Housing for one wheel's gears in a toy robot; one part serves left and right, 60,000 a year. Datum: mid-robot on the axle; y up, z outward, mm.
- Acetal gears, greased: output gear 24.7 across at y 0, shaft 6, shoulder at z 46.85. Clusters 18.7 across at y 15, 27, 39 end at z 46.85, 44.05, 41.25; their 1.5 pins end at z 48.6, 47.6, 46.6.
- Lid on z 33.6, with 2.2 x 10 screws at x ±17.3, y 20 and 50.65 (motor axis).
- Chassis deck at y 9.4; 2.6 screws at x ±24, z 41.
- Tyre, radius 38, from z 51; hub 9.5 across from z 52.7.
- Mudguard, radius 50.5, on z 49: 2.6 screws at radius 44, ±55° from a centreline raked 5°, opposite ways left and right.
- Wheel stalls at 0.17 N m; 50 N inward on the mudguard. Household lint.

I mould the case in PA6, because acetal gears run well in a different, greased plastic, and this saves bushes. The output shaft turns in a 6.2 mm bore about 5 mm long, whose boss ends 0.4 mm before the wheel's hub.

The body is a narrow track round output and motor axes, with walls of about 1.6 mm. The largest gear keeps 1.3 mm from them. Blind bosses hold the pins and leave the clusters 0.15 mm of play at that end.

The 2 mm floor spreads into a half disc of 50.3 mm radius. It walls off the wheel well and carries the mudguard. Four screw holes cover both rakes, so one tool makes both sides. Each side uses only two of them, though. Left open, the other two would be holes of 2.9 mm that let lint from the wheel well into the body. So a 6 mm dot of self-adhesive polyester film closes each of them on the floor's inner face, two dots to a case. They go on after the mudguard's screws, when the spare holes are plain to see, and before the case is built in; the face is first wiped free of grease. A dot laps its hole by 1.5 mm all round and stays 2.2 mm clear of the next screw's 4.9 mm head.

Ears 3 mm thick stand on the deck and stiffen the floor below the mudguard's screws. Their slots run along the draw and need no slide.

The model, in CadQuery:

```python
"""Gear case."""

from math import cos, radians, sin, tan
import cadquery as cq

DRAFT = 0.7
AXLE_Z = 38
HUB_IN = 52.7
FENDER_R = 50.5
FENDER_IN = 49
FENDER_RAKE = 5
FENDER_SCREW_R, FENDER_SCREW_ANGLE = 44, 55
MODULE = 0.6
MOTOR_TEETH, WHEEL_TEETH, PINION_TEETH, OUTPUT_TEETH = 9, 30, 10, 40
CLUSTER_W = 7.25
LEVEL = 2.8
FIRST_LEVEL = 34
END_PLAY = 0.15
SHAFT_D = 6
PIN_D, PIN_L, PIN_STARTS, PIN_BOSS = 1.5, 14, (32.6, 33.6, 34.6), 3.6  # the pins are captive between blind holes in case and lid
LID_IN, LID_T, CASE_FLOOR, CASE_R, CASE_WALL = 32, 1.6, 47, 15.5, 1.6
CASE_SCREW_X, LID_SCREW_Y = 17.3, 20
EAR_X, EAR_AT, EAR_T, EAR_W, EAR_REACH = 24, 41, 3, 11, 43
RUN = 0.2
MOTOR_PLAY = 0.1
STAGE_1 = MODULE * (MOTOR_TEETH + WHEEL_TEETH) / 2 - MOTOR_PLAY / 2  # contact ratio 1.17 with all play taken up
STAGE_2 = MODULE * (PINION_TEETH + WHEEL_TEETH) / 2
STAGE_4 = MODULE * (PINION_TEETH + OUTPUT_TEETH) / 2
CLUSTERS = [(STAGE_4 + (2 - k) * STAGE_2, FIRST_LEVEL + k * LEVEL) for k in range(3)]  # height over the axle, inner face
MOTOR_Y = CLUSTERS[0][0] + STAGE_1
CASE_RIM = LID_IN + LID_T
DECK_Z = 45
DECK_T = 2.4
BIG, SMALL = (2.6, 10, 4.9, 2.16, 2.05, 2.9, 5.5), (2.2, 8, 4.2, 1.83, 1.75, 2.5, 4.6)
UP = (0, 0, 1)
DOWN = (0, 0, -1)
DECK_TOP = DECK_Z + DECK_T
SIDES = (1, -1)  # left, right


def turned(profile, at=(0, 0, 0), way=UP):
    """A profile of (radius, height) revolved about way."""
    plane = cq.Plane(at, (1, 0, 0), way)
    return cq.Workplane(plane).transformed(rotate=(90, 0, 0)).polyline(profile).close().revolve(360, (0, 0, 0), (0, 1, 0))


def post(tip, way, d, length, draft=DRAFT):
    """A boss or core pin, d across at its tip, that widens along way."""
    return turned([(0, 0), (d / 2, 0), (d / 2 + length * tan(radians(draft)), length), (0, length)], tip, way)


def bore(mouth, way, d, depth, lead=0.3):
    """A straight hole with a lead-in."""
    return turned([(0, 0), (d / 2 + lead, 0), (d / 2, lead), (d / 2, depth), (0, depth)], mouth, way)


def cored(mouth, way, d, depth, lead=0.3):
    """A deep hole with a lead-in and draft, d across 4 mm under its mouth."""
    slope = tan(radians(0.55))
    return turned([(0, 0), (d / 2 + lead, 0), (d / 2 + (4 - lead) * slope, lead), (d / 2 - (depth - 4) * slope, depth), (0, depth)], mouth, way)


def fender_bosses(rake=0):
    angles = [radians(rake + way * FENDER_SCREW_ANGLE) for way in (1, -1)]
    return [(-FENDER_SCREW_R * sin(a), FENDER_SCREW_R * cos(a)) for a in angles]


def stadium(radius):
    """The gear case's outline round the output and the motor."""
    return cq.Workplane("XY", origin=(0, MOTOR_Y / 2, CASE_FLOOR)).slot2D(MOTOR_Y + 2 * radius, 2 * radius, 90)


def drafted_stadium(radius, draft):
    """The outline from the floor to the rim, narrowing by draft."""
    depth = CASE_FLOOR - CASE_RIM
    rim_r = radius - depth * tan(radians(draft))
    return stadium(radius).workplane(offset=-depth).slot2D(MOTOR_Y + 2 * rim_r, 2 * rim_r, 90).loft(ruled=True)


def case_screws():
    return [(side * CASE_SCREW_X, y) for y in (LID_SCREW_Y, MOTOR_Y) for side in SIDES]


ear_y = DECK_TOP - AXLE_Z
floor_t = FENDER_IN - CASE_FLOOR
floor_r = FENDER_R - 0.2
floor_plane = cq.Workplane("XY", origin=(0, 0, CASE_FLOOR))

# floor, which is also the wheel well's wall
case = (
    floor_plane.moveTo(floor_r, 0)
    .threePointArc((0, floor_r), (-floor_r, 0))
    .close()
    .extrude(floor_t)
    .union(stadium(CASE_R + 0.3).extrude(floor_t))
)
for x, y in case_screws():
    case = case.union(cq.Workplane("XY", origin=(x, y, CASE_FLOOR)).circle(SMALL[6] / 2 + 0.4).extrude(floor_t))

# one pair for the left side, one for the right; film dots close the spare pair
case = case.cut(
    cq.Workplane("XY", origin=(0, 0, CASE_FLOOR))
    .pushPoints(fender_bosses(FENDER_RAKE) + fender_bosses(-FENDER_RAKE))
    .circle(BIG[5] / 2)
    .extrude(floor_t)
)

case = case.union(drafted_stadium(CASE_R, DRAFT))
for x, y in case_screws():
    case = case.union(post((x, y, CASE_RIM), UP, SMALL[6], CASE_FLOOR - CASE_RIM))

# ears that stand on the chassis and stiffen the wall under the fender's screws
ear_draft = 2 * EAR_W * tan(radians(0.5))
case = case.union(
    cq.Workplane("XY", origin=(0, ear_y + EAR_T / 2, CASE_FLOOR))
    .rect(2 * EAR_REACH, EAR_T + 0.1)
    .workplane(offset=-EAR_W)
    .rect(2 * EAR_REACH - ear_draft, EAR_T + 0.1 - ear_draft)
    .loft(ruled=True)
)

case = case.cut(drafted_stadium(CASE_R - CASE_WALL - 0.2, -DRAFT))
case = case.cut(
    cq.Workplane("XZ")
    .pushPoints([(side * EAR_X, EAR_AT - 5) for side in SIDES])
    .slot2D(10 + BIG[5], BIG[5], 90)
    .extrude(-ear_y - EAR_T - 1)
)

for y, z in CLUSTERS[:2]:
    case = case.union(post((0, y, z + CLUSTER_W + END_PLAY), UP, PIN_BOSS, CASE_FLOOR - z - CLUSTER_W))
case = case.union(post((0, 0, HUB_IN - 0.4), DOWN, SHAFT_D + 3.4, HUB_IN - FENDER_IN))  # output bearing
case = case.union(post((0, CLUSTERS[-1][0], FENDER_IN + 0.8), DOWN, PIN_BOSS - 0.6, 1, 10))

mouths = [(0, y, min(z + CLUSTER_W + END_PLAY, CASE_FLOOR)) for y, z in CLUSTERS]
holes = [bore(at, UP, PIN_D + 0.05, start + PIN_L + 0.1 - at[2], 0.2) for at, start in zip(mouths, PIN_STARTS)]
holes += [cored((x, y, CASE_RIM), UP, SMALL[4], CASE_FLOOR - CASE_RIM) for x, y in case_screws()]
holes += [cored((0, 0, CASE_FLOOR), UP, SHAFT_D + RUN, 8)]
for hole in holes:
    case = case.cut(hole)

result = case
```
